This body carries the length lock on the left handle of telescopic shears. Datum: lock pin axis on the tube's axis, x forward, y outward, z up. It sits on a 34 x 24 mm oval tube whose mouth is at x = 7; lining flanges 1.5 mm thick lie against the mouth, and a 30 x 20 mm tube slides through. It guides the 6.2 mm pin and holds a rocker 21.5 mm wide, from x = -51 to 6 with its front slanted 14 degrees, on a 3 x 28 mm grooved pin at x = -22.5, z = 16.8. The rocker rests at z = 13.7. Its 7 mm spring stands on the tube at x = -39. A 6 x 14 mm thread-forming screw from below puts its 5 mm tip through the tube at x = 0. Pushed home, a collar's face, slanted 7 degrees, arrives at x = 30.7. Both end stops pass 700 N. Outdoors; 100,000 a year.

The shape joins a sleeve, a pocket and a screw boss, which is a job for moulding. PA6-GF30 gives the stiffness. Cores from each end form the bore, and side pins form the cross hole.

The bore is drafted, so it cannot grip the tube by itself. Four straight ribs do that, with 0.045 mm of interference. A lip at x = 8.5 traps the lining's flanges.

The pocket leaves 0.5 mm round the rocker, and its floor at z = 13.7 is the rocker's rest. A 6.5 mm hole guides the lock pin and a 7.8 mm one clears the spring.

The 12 mm boss gives the screw 11.5 mm of thread. Its pilot is narrowest, 5.1 mm, next to the tube, where it holds the screw's tip steady under the pull-out blow.

For the push-home stop, the wall runs on under the inner tube as an 18 mm wide spur. Its end is cut at 7 degrees to land flat on the collar, with about 50 mm², or 14 MPa.

CAD program (FreeCAD, mm):

```python
"""Left housing."""

import FreeCAD as App
import Part
from FreeCAD import Vector
from math import cos, radians, sin, sqrt, tan

draft, tight, snug, play = 0.5, 0.045, 0.1, 0.2  # of bores; a side in tight, push and sliding fits
tube_w = 30
tube_h = 20
lock_x = -226
lock_d = 6.5
lock_pitch = 50
lock_holes = 4
collar_x = -44.7
collar_slant = 7
outer = 2
outer_x = 7
retracted, overrun = (lock_holes - 1) * lock_pitch, 0.6  # the end stops lie past the end holes, so that neither keeps the lock pin out
shell_flange = 1.5
home_x, spur_w = collar_x - lock_x - retracted - overrun, 18  # the housing's spur ends on the collar's rear face when pushed home
screw_l = 14
screw_pilot = 5.1
screw_boss = 12
screw_z = -tube_h / 2 - 0.5 - screw_l
slant = 14  # of the ends of housing, rocker and grip
housing, housing_front, housing_rear, housing_r = 4, 15.7, -60.5, 2
floor_z, turret_z, turret_rim, turret_taper = 13.7, 20.5, 2.8, 12
rocker_w = 21.5
rocker_front = 6
rocker_rear = -51
rocker_gap = 0.5
cross_x = -22.5
cross_z = 16.8
cross_d = 3
spring_x = -39
spring_d = 7
past = 10  # how far a body runs on before it is cut aslant


def bend(start, centre, end):
    """The shorter arc round centre from start to end."""
    middle = (start - centre) + (end - centre)
    middle.normalize()
    return Part.Arc(start, centre + middle * (start - centre).Length, end).toShape()


def oval(x, off):
    flat, r = (tube_w - tube_h) / 2, tube_h / 2 + off
    a, b = Vector(x, -flat, r), Vector(x, flat, r)
    c, d = Vector(x, flat, -r), Vector(x, -flat, -r)
    return Part.Wire([
        Part.makeLine(a, b),
        Part.Arc(b, Vector(x, flat + r, 0), c).toShape(),
        Part.makeLine(c, d),
        Part.Arc(d, Vector(x, -flat - r, 0), a).toShape(),
    ])


def drafted(start, end):
    """A solid between two outlines."""
    return Part.makeLoft([start, end], True, True)


def ovals(start, end):
    """A solid through ovals at (x, stand-off)."""
    return drafted(oval(*start), oval(*end))


def seat(off, start, mouth, gap=snug, rib_gap=-tight):
    """A drafted bore, with four straight ribs that grip or centre the tube"""
    bore = ovals((start, off + gap), (mouth, off + gap + abs(mouth - start) * tan(radians(draft))))
    core = Part.Face(oval(start, off + rib_gap)).extrude(Vector(mouth - start, 0, 0))
    for way, angle in ((1, -45), (1, 45), (-1, 135), (-1, 225)):
        rib = Part.makeBox(
            abs(mouth - start), 5, 2, Vector(min(start, mouth), tube_h / 2 + off - 2.5, -1)
        )
        rib = rib.rotated(Vector(0, 0, 0), Vector(1, 0, 0), angle)
        rib = rib.translated(Vector(0, way * (tube_w - tube_h) / 2, 0))
        bore = bore.cut(rib.cut(core))
    return bore


def slanted(x, angle):
    """An upright plane across the handle that faces forward, turned outward by angle."""
    corners = [(-50, -50), (50, -50), (50, 50), (-50, 50), (-50, -50)]
    face = Part.Face(Part.makePolygon([Vector(x, y, z) for y, z in corners]))
    return face.rotated(Vector(x, 0, 0), Vector(0, 0, 1), angle)


def rocker_plan(z, grow=0.0):
    half = rocker_w / 2 + grow
    back = rocker_rear + rocker_w / 2
    r = max(1.2 + grow, 0.5)
    c, s = cos(radians(slant)), sin(radians(slant))
    y = half - r  # of the front corners' centres, at either side
    middle = rocker_front + (grow - r) / c
    right, left = middle + y * s / c, middle - y * s / c
    p1, p2 = Vector(back, -half, z), Vector(right, -half, z)
    p3, p4 = Vector(right + r * c, -y + r * s, z), Vector(left + r * c, y + r * s, z)
    p5, p6 = Vector(left, half, z), Vector(back, half, z)
    return Part.Wire([
        Part.makeLine(p1, p2),
        bend(p2, Vector(right, -y, z), p3),
        Part.makeLine(p3, p4),
        bend(p4, Vector(left, y, z), p5),
        Part.makeLine(p5, p6),
        Part.Arc(p6, Vector(back - half, 0, z), p1).toShape(),
    ])


def housing_bore():
    return seat(outer, outer_x + shell_flange, housing_rear - past)


def housing_lip():
    return ovals((outer_x + shell_flange, 2 * play), (housing_front + past, 3 * play))


def spur_section(x, inset=0.0):
    """The spur's outline at x, drawn in by inset all round"""
    r = 0.8 - inset
    side, flat = spur_w / 2 - inset, (tube_w - tube_h) / 2
    r_in, r_out = tube_h / 2 + 3 * play + inset, tube_h / 2 + housing - snug - inset
    dx = side - r - flat
    y_in, y_out = -sqrt((r_in + r) ** 2 - dx**2), -sqrt((r_out - r) ** 2 - dx**2)
    k_in, k_out = r_in / (r_in + r), r_out / (r_out - r)
    x_in, x_out = flat + dx * k_in, flat + dx * k_out  # where the corners' roundings meet the ovals

    def at(y, z):
        return Vector(x, y, z)

    return Part.Wire([
        Part.makeLine(at(-flat, -r_out), at(flat, -r_out)),
        bend(at(flat, -r_out), at(flat, 0), at(x_out, y_out * k_out)),
        bend(at(x_out, y_out * k_out), at(side - r, y_out), at(side, y_out)),
        Part.makeLine(at(side, y_out), at(side, y_in)),
        bend(at(side, y_in), at(side - r, y_in), at(x_in, y_in * k_in)),
        bend(at(x_in, y_in * k_in), at(flat, 0), at(flat, -r_in)),
        Part.makeLine(at(flat, -r_in), at(-flat, -r_in)),
        bend(at(-flat, -r_in), at(-flat, 0), at(-x_in, y_in * k_in)),
        bend(at(-x_in, y_in * k_in), at(r - side, y_in), at(-side, y_in)),
        Part.makeLine(at(-side, y_in), at(-side, y_out)),
        bend(at(-side, y_out), at(r - side, y_out), at(-x_out, y_out * k_out)),
        bend(at(-x_out, y_out * k_out), at(-flat, 0), at(-flat, -r_out)),
    ])


def housing_spur():
    """The push-home stop: the housing's wall runs on under the inner tube, and lands flat on the collar"""
    start = outer_x + shell_flange
    spur = drafted(
        spur_section(start),
        spur_section(start + home_x, home_x * tan(radians(draft))),
    )
    return spur.cut(slanted(home_x, -collar_slant).extrude(Vector(100, 0, 0)))


sleeve = ovals((housing_front + past, housing), (housing_rear - past, housing))
sleeve = sleeve.cut(slanted(housing_front, slant).extrude(Vector(100, 0, 0)))
sleeve = sleeve.cut(slanted(housing_rear, -slant).extrude(Vector(-100, 0, 0)))
front = max(sleeve.Faces, key=lambda face: face.CenterOfMass.x)
sleeve = sleeve.makeFillet(housing_r, front.Edges)
rear = min(sleeve.Faces, key=lambda face: face.CenterOfMass.x)
sleeve = sleeve.makeFillet(0.5, rear.Edges)

turret = drafted(
    rocker_plan(0, rocker_gap + turret_rim + turret_z * tan(radians(turret_taper))),
    rocker_plan(turret_z, rocker_gap + turret_rim),
)
top = max(turret.Faces, key=lambda face: face.CenterOfMass.z)
turret = turret.makeFillet(1.5, top.Edges)


def on_seam(edge):
    """Whether an edge runs where turret and sleeve meet."""
    middle = Part.Vertex(edge.valueAt((edge.FirstParameter + edge.LastParameter) / 2))
    return all(part.distToShape(middle)[0] < 0.01 for part in (turret, sleeve))


body = turret.fuse(sleeve)
body = body.makeFillet(4, [edge for edge in body.Edges if on_seam(edge)])
body = body.fuse(housing_spur())

# the screw's boss
body = body.fuse(
    Part.makeCone(
        screw_boss / 2,
        screw_boss / 2 + screw_l * tan(radians(3)),
        screw_l,
        Vector(0, 0, screw_z),
    )
)
# its pilot hole is narrowest round the dog
body = body.cut(
    Part.makeCone(
        screw_pilot / 2,
        screw_pilot / 2 + screw_l * tan(radians(draft)),
        screw_l,
        Vector(0, 0, -tube_h / 2 - outer),
        Vector(0, 0, -1),
    )
)

body = body.cut(
    drafted(
        rocker_plan(floor_z, rocker_gap),
        rocker_plan(floor_z + turret_z, rocker_gap + turret_z * tan(radians(1))),
    )
)
for x, d in ((0, lock_d), (spring_x, spring_d + 4 * play)):
    body = body.cut(Part.makeCylinder(d / 2, floor_z / 2, Vector(x, 0, floor_z / 2)))
body = body.cut(
    Part.makeCylinder(
        cross_d / 2, 2 * tube_w, Vector(cross_x, -tube_w, cross_z), Vector(0, 1, 0)
    )
)
body = body.cut(housing_bore()).cut(housing_lip())

result = body.removeSplitter()
Part.show(result)
```
